- Supports the undriven ear of a robot joint, opposite the servo's output, and turns freely.
- Ball bearing: 6 x 12 x 4 mm. Its inner ring sits on a fixed stub; an M4 screw with a 7.6 mm head holds it from the ear's side.
- Datum: the idler's face toward the servo, z = 0. The servo's case is 0.3 mm below.
- The ear seats at z = 4.7. It has a 10 mm bore, is 30 mm across, and takes eight M2.5 screws on a 21 mm circle, with 4 mm of thread below the seat.
- Radial load up to 200 N; no drive torque.
- Swings 90° each way, indoors.
- 56 pieces a year.

No drive torque passes here, only a radial load, so aluminium 6061 is enough and saves mass. All the fits are round and on one axis, which suits turning.

The bearing presses into an 11.99 mm seat, 4 mm deep and open toward the servo. A 0.3 mm chamfer leads it in. Of the 4.7 mm disc, 0.7 mm remains above the seat as a shoulder for the outer ring. The 8 mm bore beyond it lets the M4 screw's 7.6 mm head through to the inner ring.

The disc is 27 mm across and holds eight M2.5 threads. A pilot, 9.8 mm in diameter and 5 mm high, centres the ear in its 10 mm bore; its wall round the screw head is 0.9 mm.

The part in CadQuery (millimetres):

```python
"""Idler."""

import cadquery as cq

DISC_D = 27
DISC_T = 4.7
DISC_EDGE = 0.3
PILOT_D, PILOT_H = 9.8, 5  # centres the ear by its reamed hole
BOLT_CIRCLE = 21
BOLTS = 8
BOLT_M = 2.5
IDLER_HOLE = 8
IDLER_BEARING = (6, 12, 4)
IDLER_SEAT = 11.99


def disc():
    """The idler's blank: a disc with a pilot for the ear and a ring of M2.5 holes."""
    return (
        cq.Workplane("XY")
        .circle(DISC_D / 2)
        .extrude(DISC_T)
        .edges("%CIRCLE")
        .chamfer(DISC_EDGE)
        .faces(">Z")
        .workplane()
        .circle(PILOT_D / 2)
        .extrude(PILOT_H)
        .faces(">Z")
        .edges()
        .chamfer(DISC_EDGE)
        .faces(">Z")
        .workplane()
        .polarArray(BOLT_CIRCLE / 2, 0, 360, BOLTS)
        .hole(BOLT_M)
    )


idler = (
    disc()
    .faces("<Z")
    .workplane()
    .hole(IDLER_SEAT, IDLER_BEARING[2])
    .faces("<Z")
    .edges(cq.selectors.RadiusNthSelector(1))
    .chamfer(DISC_EDGE)
    .faces(">Z")
    .workplane()
    .hole(IDLER_HOLE)
)

result = idler
```
